- The finger grip on a pump's latch, which also holds the latch's spring compressed.
- Distances run along the latch rod from its pivot.
- Rod: 4 mm, with an M4 thread from 31 to 44.5 mm and no shoulder. Thread locker holds the knob on it.
- Spring: 7.5 mm outside, 1.4 mm wire, ending at 35 mm. It pushes outward on the knob with about 80 N.
- Hand: presses about 42 mm from the pivot, with an estimated 32 N to latch and 15 N to unlatch.
- Travel: from level to 39 degrees down. There the knob must come to rest on a ledge 32 mm below the pivot.
- In the level position the knob lies over a screw head, whose top is 5.6 mm from the rod's axis.
- Bare fingers or gloves; wiped with mild detergent.
- 1500 a year.

This is a plain threaded sleeve, turned from 6061-T6 bar, tapped, parted off and anodised black.

**Diameter, 7 mm.** The spring's wire is centred on a 6.1 mm circle, so the knob's flat end backs it all round. The 3.5 mm radius passes 2.1 mm above the screw head.

**Length, 12 mm.** The knob runs from the spring's end at 35 mm to 47 mm, which puts a fingertip at about 42 mm. It also sets the open position. At 39 degrees the outer edge, 46.5 mm along the rod and 3.5 mm off its axis, has dropped 46.5 x sin 39 + 3.5 x cos 39 = 32 mm, and it meets the ledge. No other stop is needed.

**Thread.** M4 goes right through and holds 9.5 mm of the rod, more than twice its diameter. The rod ends 2.5 mm inside, so fingers don't touch its cut end. As the rod has no shoulder, the knob is screwed on to that depth, and thread locker keeps it there. A 0.5 mm chamfer takes the sharp edge off the outer end.

CAD program (build123d, mm):

```python
"""Latch knob. z = 0 is the end on the spring, 35 mm from the latch's pivot; z points outward along the rod."""

from build123d import *

KNOB_L = 12


def outline(corners, plane=Plane.XY):
    """A face through corners (u, v) or (u, v, radius)."""
    with BuildSketch(plane) as sketch:
        with BuildLine():
            FilletPolyline(*[c[:2] for c in corners], radius=[c[2] if c[2:] else 0 for c in corners], close=True)
        make_face()
    return sketch.sketch


KNOB_SIDE = [(3.5, 0), (3.5, KNOB_L - 0.5), (3, KNOB_L)]
profile = [(2, 0), *KNOB_SIDE, (2, KNOB_L)]

with BuildPart() as solid:
    revolve(outline(profile, Plane.XZ), Axis.Z)

result = solid.part
```
